Datum: a flat seat on a wall inside a robot's forearm; distances run rearward along the roll axis.

- Guides eight loose, greased leads through a hollow reducer and keeps them off its fast shaft.
- Wall: 20 mm bore, 8 mm deep, and two M3 threads on a 27 mm circle in the seat. Twelve other screws' heads stand on the seat, and leave a circle of 34.5 mm free.
- From 9 mm on, the reducer's 19 mm bore surrounds the tube and turns at up to 4,000 rpm. A pulley's screw heads end at 74.5 mm.
- Leads: 82 mm² in all, about 12 mm across as a bundle. They should fill no more than 40% of the bore.
- The leads twist by ±200° in and behind the tube, and must be held fast to the forearm just in front of the seat.
- They may push sideways at the rear mouth with 10 N; the tube must not touch the shaft.
- 1,200 a year.

Everything happens inside 19 mm. A tube of 18.6 mm leaves a 0.2 mm gap, and a 17 mm bore has 227 mm², of which the leads fill 36%. That leaves a wall of only 0.8 mm.

So the material decides. With 70 mm standing free and I = 1,775 mm⁴, 10 N at the mouth bends acetal by 0.23 mm, more than the gap. 6061 bends by 0.01 mm.

The head, 8 mm long, centres the tube in the wall's 20 mm bore. A 2 mm flange of 34 mm diameter takes the two M3 screws. The tube reaches 78 mm back, 3.5 mm past the pulley's screw heads, so the leads stay off the fast parts.

In front, a collar rises 28 mm from the flange. Half of its last 14 mm is milled away, and the leads are tied to the tongue that remains.

It is turned from bar and reamed. Both mouths are flared, and tumbling takes off the edges that would chafe the leads.

The model, in CadQuery:

```python
"""Roll tube. The seat is z = 0, and z points forward: the brief's distances run along -z."""

import cadquery as cq

CLEAR = {2.5: 2.9, 3: 3.4, 4: 4.5, 5: 5.5, 6: 6.6, 12: 13.5}
LEAD_IN = 0.5
PLAY = 0.04


class TUBE_4:
    bore, od = 17, 18.6
    head, head_l = 20, 8
    flange, length = 34, 78
    pcd, tongue = 27, 28


TUBE_FLANGE_T = 2
TONGUE_L = 14


def tube_profile(t):
    """A cable tube hangs from its flange at z = 0. Both mouths flare, and the collar above the flange is the tongue's."""
    r, head, flare, end = t.bore / 2, t.head / 2 - PLAY, (t.od - t.bore) / 4, TUBE_FLANGE_T + t.tongue
    lead = min(LEAD_IN, (head - t.od / 2) / 2)
    collar = [(head, end), (head, TUBE_FLANGE_T)] if t.tongue else []
    tail = [(t.od / 2, -t.head_l), (t.od / 2, -t.length), (r + flare, -t.length), (r, 3 * flare - t.length)]
    return [(r + 1, end), *collar, (t.flange / 2, TUBE_FLANGE_T), (t.flange / 2, 0), (head, 0), (head, lead - t.head_l), (head - lead, -t.head_l), *tail, (r, end - 2)]


end, r = TUBE_FLANGE_T + TUBE_4.tongue, TUBE_4.head / 2
tube = cq.Workplane("XZ").polyline(tube_profile(TUBE_4)).close().revolve(360, (0, 0, 0), (0, 1, 0))

tongue_cut = (
    cq.Workplane("XY", origin=(0, -r / 2, end - TONGUE_L))
    .rect(2 * r, r)
    .extrude(TONGUE_L)
)
screw_holes = (
    cq.Workplane("XY")
    .pushPoints([(TUBE_4.pcd / 2, 0), (-TUBE_4.pcd / 2, 0)])
    .circle(CLEAR[3] / 2)
    .extrude(TUBE_FLANGE_T)
)

result = tube.cut(tongue_cut).cut(screw_holes)
```
